- One of two landing skids, left and right, under a 138 g toy quadcopter that lands on floors and lawns.
- Datum: the flat seats under the hull; x sideways from the craft's middle, y lengthwise.
- Two seats for each skid, at x = 32.5, y = ±32.5 mm: round recesses 12.6 mm across and 0.6 mm deep, each with a central 1.35 mm pilot hole for a 1.7 mm screw driven from below.
- The belly hangs 9.3 mm below the datum and must clear 40 mm grass, so the ground is at least 50 mm down. The craft's height limit allows 68 mm.
- Loads: 0.34 N a leg at rest. A 1 m drop brings 1.35 J, perhaps all on one skid.
- It should not tip on an uneven lawn.
- 200,000 a year.

I make each skid one loop: two legs and a rail, moulded in polypropylene, which flexes in a hard landing. Whether it takes the full 1.35 J is to be tested.

The rail's underside is 56.3 mm below the seats, which puts the belly 47 mm off the ground. The legs splay sideways and lengthwise. The rail's middle line ends up at x = 43.4 mm and the skid is about 90 mm long, so the stance is wider than the seats and harder to tip.

Bending is greatest at the top, so the legs taper from 6.2 x 6.6 mm there to a 4.5 x 4.2 mm rail. A groove on the inboard side, 2 mm wide on the rail, cores the section, which saves weight and shortens the cooling. It gets shallower up the legs: behind it lie 1.65 mm of plastic on the rail but 3.5 mm at the top of a leg, which cools last and may sink.

Each 12.4 mm foot fills its recess, which takes the side loads, and one screw holds it, with 1 mm of plastic under its head. The well for the head and the driver cuts the inner corner off the leg for about 4.5 mm below the foot, where bending is greatest, so the drop test must look for cracks there first. The mould parts in the skid's own leaning plane; slides form the feet and the screw wells.

The part in FreeCAD (millimetres):

```python
"""Skid. Heights count from the seam between the hull's shells, 14.7 mm above the seats; SKID_SEAT_X runs out along the diagonal."""

import math
import FreeCAD as App
import Part
from FreeCAD import Vector

SEAM = 71  # over the floor
DRAFT = 1
BIG_CLEAR = 1.9
BIG_WELL = 3.5
SKID_SEAT_X, SKID_SEAT_Z, SKID_FOOT_D, SKID_FOOT_T = 46, -14.7, 12.4, 2.2
SKID_SCREW_SEAT = SKID_SEAT_Z - 1
LEG_TOP, RAIL_X, RAIL_HALF, SKID_BEND = 35.4, 43.4, 45, 8
RAIL_WIDE, RAIL_HIGH, LEG_WIDE, LEG_DEEP = 4.5, 4.2, 6.2, 6.6
SKID_GROOVE, SKID_GROOVE_FLOOR, SKID_GROOVE_RUN_OUT = 2, 0.6, 1


def post(d, z0, z1, draft=DRAFT):
    """A round of diameter d at z0 that narrows toward z1 by the draft; a negative draft widens it."""
    r0, r1 = d / 2, d / 2 - abs(z1 - z0) * math.tan(math.radians(draft))
    return Part.makeCone(r0, r1, abs(z1 - z0), Vector(0, 0, z0), Vector(0, 0, 1 if z1 > z0 else -1))


def skid_x(z):
    """The skid lies in a plane that leans outward."""
    top, bottom = SKID_SEAT_Z - SKID_FOOT_T, RAIL_HIGH / 2 - SEAM
    return LEG_TOP + (RAIL_X - LEG_TOP) * (z - top) / (bottom - top)


def skid_section(edge, t, stout):
    """An oval, cored from the inboard side; stout runs from 1 at the top of a leg to 0 on the rail."""
    u = edge.FirstParameter + t * (edge.LastParameter - edge.FirstParameter)
    place = edge.valueAt(u)
    wide, high = RAIL_WIDE + (LEG_WIDE - RAIL_WIDE) * stout, RAIL_HIGH + (LEG_DEEP - RAIL_HIGH) * stout
    mouth, floor = SKID_GROOVE / 2 + 0.4 * stout, SKID_GROOVE / 2 - 0.2 + 0.4 * stout
    lip, bottom = -wide / 2 * math.sqrt(1 - (2 * mouth / high) ** 2), SKID_GROOVE_FLOOR - SKID_GROOVE_RUN_OUT * stout
    origin = Vector(skid_x(place.z), place.y, place.z)
    x_dir = Vector(1, 0, 0)
    y_dir = edge.tangentAt(u).cross(x_dir)

    def points(*pairs):
        return [origin + x_dir * x + y_dir * y for x, y in pairs]

    oval = Part.BSplineCurve()
    oval.interpolate(points((lip, -mouth), (0, -high / 2), (wide / 2, 0), (0, high / 2), (lip, mouth)))
    groove = Part.makePolygon(points((lip, mouth), (bottom, floor), (bottom, -floor), (lip, -mouth)))
    return Part.Wire([oval.toShape()] + groove.Edges)


def skid_path():
    """One leg and half the rail, seen from the side."""
    rail_z = RAIL_HIGH / 2 - SEAM
    top = Vector(0, LEG_TOP - 0.3, SKID_SEAT_Z - SKID_FOOT_T + 0.9)
    corner = Vector(0, RAIL_HALF, rail_z)
    end = Vector(0, 0, rail_z)
    up, along = (top - corner).normalize(), (end - corner).normalize()
    half_angle = up.getAngle(along) / 2
    setback = SKID_BEND / math.tan(half_angle)
    bend_start, bend_end = corner + up * setback, corner + along * setback
    bend_middle = corner + (up + along).normalize() * (SKID_BEND / math.sin(half_angle) - SKID_BEND)
    return (
        Part.LineSegment(top, bend_start).toShape(),
        Part.Arc(bend_start, bend_middle, bend_end).toShape(),
        Part.LineSegment(bend_end, end).toShape(),
    )


def make_skid():
    foot, foot_bottom = SKID_SEAT_X / math.sqrt(2), SKID_SEAT_Z - SKID_FOOT_T
    leg, bend, rail = skid_path()
    profile = [
        (0, SKID_SEAT_Z),
        (SKID_FOOT_D / 2 - 0.05, SKID_SEAT_Z),
        (SKID_FOOT_D / 2, foot_bottom + 0.4),
        (2.4, foot_bottom - 0.1),
        (0, foot_bottom - 0.1),
        (0, SKID_SEAT_Z),
    ]
    pad = Part.Face(Part.makePolygon([Vector(x, 0, z) for x, z in profile]))
    pad = pad.revolve(Vector(0, 0, 0), Vector(0, 0, 1), 360)

    skid = Part.makeLoft([skid_section(leg, 0, 1), skid_section(bend, 0, 0.12)], True, True)
    skid = skid.fuse(Part.makeLoft([skid_section(bend, k / 6, 0.12 - k / 50) for k in range(7)], True, False, False, 8))
    skid = skid.fuse(Part.Face(skid_section(bend, 1, 0)).extrude(Vector(0, -rail.Length, 0)))

    at_foot = Vector(foot, foot, 0)
    well = post(BIG_WELL, SKID_SCREW_SEAT, foot_bottom - 12, -DRAFT)
    clear = Part.makeCylinder(BIG_CLEAR / 2, SKID_FOOT_T + 1, Vector(0, 0, foot_bottom))
    skid = skid.fuse(pad.translated(at_foot))
    skid = skid.cut(well.translated(at_foot))
    skid = skid.cut(clear.translated(at_foot))
    return skid.fuse(skid.mirror(Vector(0, 0, 0), Vector(0, 1, 0))).removeSplitter()


result = make_skid()
Part.show(result)
```
